- Last wheel of a gearbox: it turns the hollow output shaft.
- Datum: the 59 mm shoulder on that shaft; lengths run forward from it.
- Shaft seat 54.02 mm from 0 to 28, then 53.97 mm. A spacer of 59 mm outside diameter closes the seat at 36.
- Key 16 mm wide with square ends, from 6.5 to 31.5, standing 4 mm above the seat.
- Driven by a pinion of 13 teeth, module 2, 20 degrees, 15 degree right-hand helix, profile shift +0.4, reaching from -1 to 31. Centre distance 76.61 mm; reduction about 4.7.
- It must enter the housing through an opening of 65 x 131 mm.
- Peak torque 470 Nm, either way, at up to 33 rpm; runs in mineral oil.
- The flanks are not to be ground, to save cost.
- 5,000 a year.

The reduction asks for 61 teeth. A shift of -0.4 matches the pinion's and keeps the standard centre distance. It also brings the tips to 128.7 mm, which passes the 131 mm opening.

At 470 Nm the teeth carry 470 / 0.0632 m = 7.4 kN. The rim is 30 mm wide, and the steel is 16MnCr5, hobbed and then carburised, because this load needs a hard case. The quench warps the flanks a little, and as they are left unground, they need ample width. Only the bore is ground, to 54 mm, for a light press fit of 0.02 mm.

A 78 mm hub stands out 6 mm at the front. It fills the seat up to the spacer, so the wheel is held on both faces. The key's side sees 17.4 kN on 25 x 4 mm, or 174 MPa.

CAD program (FreeCAD, mm):

```python
"""Output wheel.

z = 0 is the front of the toothed rim. The shaft's shoulder, from which the brief measures, is at z = 30, and the brief's lengths run toward -z.
"""

import math

import FreeCAD as App
import Part
from FreeCAD import Vector

BREAK = 0.5  # chamfer on turned edges


def polar(radius, angle):
    return Vector(radius * math.cos(math.radians(angle)), radius * math.sin(math.radians(angle)), 0)


class Key:
    def __init__(self, seat, width, in_hub):
        self.seat = seat
        self.width = width
        self.in_hub = in_hub


class Gear:
    def __init__(self, module, teeth, shift, hand, width):
        self.module = module
        self.teeth = teeth
        self.shift = shift
        self.hand = hand
        self.width = width


class Hub:
    def __init__(self, d, front, rear):
        self.d = d
        self.front = front  # how far it stands out of the toothed rim
        self.rear = rear


OUTPUT_KEY = Key(54, 16, 4.3)  # DIN 6885
HELIX, PRESSURE_ANGLE, BACKLASH = 15, 20, 0.08  # backlash of each gear
OUTPUT_WHEEL = Gear(2, 61, -0.4, -1, 30)
OUTPUT_HUB = Hub(78, 6, 0)


def pitch_radius(gear):
    return gear.module * gear.teeth / math.cos(math.radians(HELIX)) / 2


def tip_radius(gear):
    return pitch_radius(gear) + gear.module * (1 + gear.shift)


def spline(points):
    curve = Part.BSplineCurve()
    curve.interpolate(points)
    return curve.toShape()


def teeth(gear):
    """The helical involute rim as a full disc, with a tooth on +X at z = 0."""
    radius, tip = pitch_radius(gear), tip_radius(gear)
    pressure = math.atan(math.tan(math.radians(PRESSURE_ANGLE)) / math.cos(math.radians(HELIX)))
    base, root, step = radius * math.cos(pressure), tip - 2.25 * gear.module, 360 / gear.teeth
    at_pitch = (math.pi / 2 + 2 * gear.shift * math.tan(math.radians(PRESSURE_ANGLE))) / gear.teeth - BACKLASH / radius / 2
    flank = []
    for share in (0, 0.15, 0.4, 0.7, 1):
        r = max(base, root) + share * (tip - max(base, root))
        roll = math.acos(base / r)
        flank.append((r if share else root, math.degrees(at_pitch + math.tan(pressure) - pressure - math.tan(roll) + roll)))
    edges = []
    for k in range(gear.teeth):
        rising = [polar(r, k * step - half) for r, half in flank]
        falling = [polar(r, k * step + half) for r, half in flank]
        edges += [
            spline(rising),
            Part.makeLine(rising[-1], falling[-1]),
            spline(falling),
            Part.makeLine(falling[0], polar(root, (k + 1) * step - flank[0][1])),
        ]
    section = Part.Wire(edges)

    # the section runs straight up the axis and turns with the helix
    axis = Part.Wire(Part.makeLine(Vector(0, 0, 0), Vector(0, 0, gear.width)))
    lead = 2 * math.pi * radius / math.tan(math.radians(HELIX))
    helix = Part.Wire(Part.makeHelix(lead, gear.width, radius, 0, gear.hand < 0))
    sweep = Part.BRepOffsetAPI.MakePipeShell(axis)
    sweep.setAuxiliarySpine(helix, True, 0)
    sweep.add(section)
    sweep.build()
    sweep.makeSolid()
    return sweep.shape()


gear = OUTPUT_WHEEL
hub = OUTPUT_HUB
key = OUTPUT_KEY

bottom = Vector(0, 0, -hub.front)
length = hub.front + gear.width + hub.rear

body = teeth(gear).fuse(Part.makeCylinder(hub.d / 2, length, bottom)).removeSplitter()

bore = Part.makeCylinder(key.seat / 2, length, bottom)
keyway = Part.makeBox(key.seat / 2 + key.in_hub, key.width, length, Vector(0, -key.width / 2, -hub.front))
body = body.cut(bore.fuse(keyway))

body = body.cut(Part.makeCone(key.seat / 2 + BREAK, key.seat / 2 - BREAK, 2 * BREAK, bottom))
body = body.cut(Part.makeCone(key.seat / 2 - BREAK, key.seat / 2 + BREAK, 2 * BREAK, Vector(0, 0, gear.width + hub.rear - 2 * BREAK)))

result = body
Part.show(result)
```
